A hand pump for reagent bottles stands on a PP valve block, and this part gives the block its bottle thread and the face on which the bottle's rim seals. Measured up from the block's underside, it sits for good in a round socket 49.6 mm across at the mouth and 49.2 mm at a shoulder 23 mm up; it must take a GL45 neck (45.3 x 4 mm thread) with the rim seated at 20.6 mm, and leave the middle open for air, an 8 mm filling tube and a socket spanner on a 10 mm hexagon. It is tightened by hand with up to 2 N m, meets water and ethanol vapour at 15 to 40 °C, and is needed 10,000 times a year.

The part is a plain cup with an open bottom, moulded in PP. PP is the block's own material, so the two can be spin-welded and no screw or glue is needed near the liquid.

The outside follows the socket's taper, from 49.6 to 49.2 mm over 23 mm. That taper also serves as draft. If the two met line to line, though, the spin weld would have nothing to melt. The part's lowest 4 mm are therefore 0.5 mm over the socket, 50.1 mm across at the mouth, and the rest is 0.2 mm under the socket, so that it runs free and leaves room for the melt. Any melt that comes out at the mouth is trimmed off. The shoulder still sets the height. The 45.3 x 4 mm thread leaves about 2 mm of wall behind it, 1.85 mm at the thinnest. The weld ties the lowest 4 mm to the block all round; above it the wall stands 0.1 mm clear of the block and carries the thread by itself, as a screw cap's does.

The rim's land starts at 20.6 mm and runs to the shoulder at 23 mm, so it is 2.4 mm thick. It reaches inward to a 33 mm opening. This gives a seal face 6 mm wide and leaves ample room for the tube, the spanner and the air.

The inside has no webs or ribs, so nothing blocks a threaded core that unscrews out of it. But a cup that is round and smooth all over would turn with the core. The land's upper face therefore has six radial slots, 3 mm wide and 1 mm deep, from the opening out to 44 mm across, by which the half of the mould that forms the outside holds it; 1.4 mm of land is left under them. A small chamfer at the mouth leads the bottle's neck in.

The part in CadQuery (millimetres):

```python
"""Thread insert. Carries the GL45 thread and the land for the bottle's rim; spin-welded into the base"""

from math import radians, tan
import cadquery as cq

DRAFT = 0.5
TAPER = tan(radians(DRAFT))
GL45_D = 45.3
GL45_DEPTH = 20.6
LAND_IN = 16.5
INSERT_R = 24.8  # the socket's mouth
INSERT_H = 23
WELD_H = 4
WELD_TIGHT = 0.5  # the weld's band is so far over the socket, across
WELD_FREE = 0.2  # the rest is so far under it
SLOTS = 6
SLOT_W = 3
SLOT_H = 1
SLOT_R = 22

thread_r = GL45_D / 2
weld_r = INSERT_R + WELD_TIGHT / 2
free_r = INSERT_R - WELD_FREE / 2

# An outline of (r, z) turned about Z
result = (
    cq.Workplane("XZ")
    .polyline([
        (thread_r + 0.8, 0),
        (weld_r, 0),
        (weld_r - WELD_H * TAPER, WELD_H),
        (free_r - WELD_H * TAPER, WELD_H),
        (free_r - INSERT_H * TAPER, INSERT_H),
        (LAND_IN - 0.1, INSERT_H),
        (LAND_IN, GL45_DEPTH),
        (thread_r, GL45_DEPTH),
        (thread_r, 0.8),
    ])
    .close()
    .revolve(360, (0, 0, 0), (0, 1, 0))
    # Slots in the land's upper face, by which the mould holds the part while the core unscrews
    .faces(">Z")
    .workplane()
    .polarArray((SLOT_R + LAND_IN - 1) / 2, 0, 360, SLOTS)
    .rect(SLOT_R - LAND_IN + 1, SLOT_W)
    .cutBlind(-SLOT_H, taper=DRAFT)
)
```
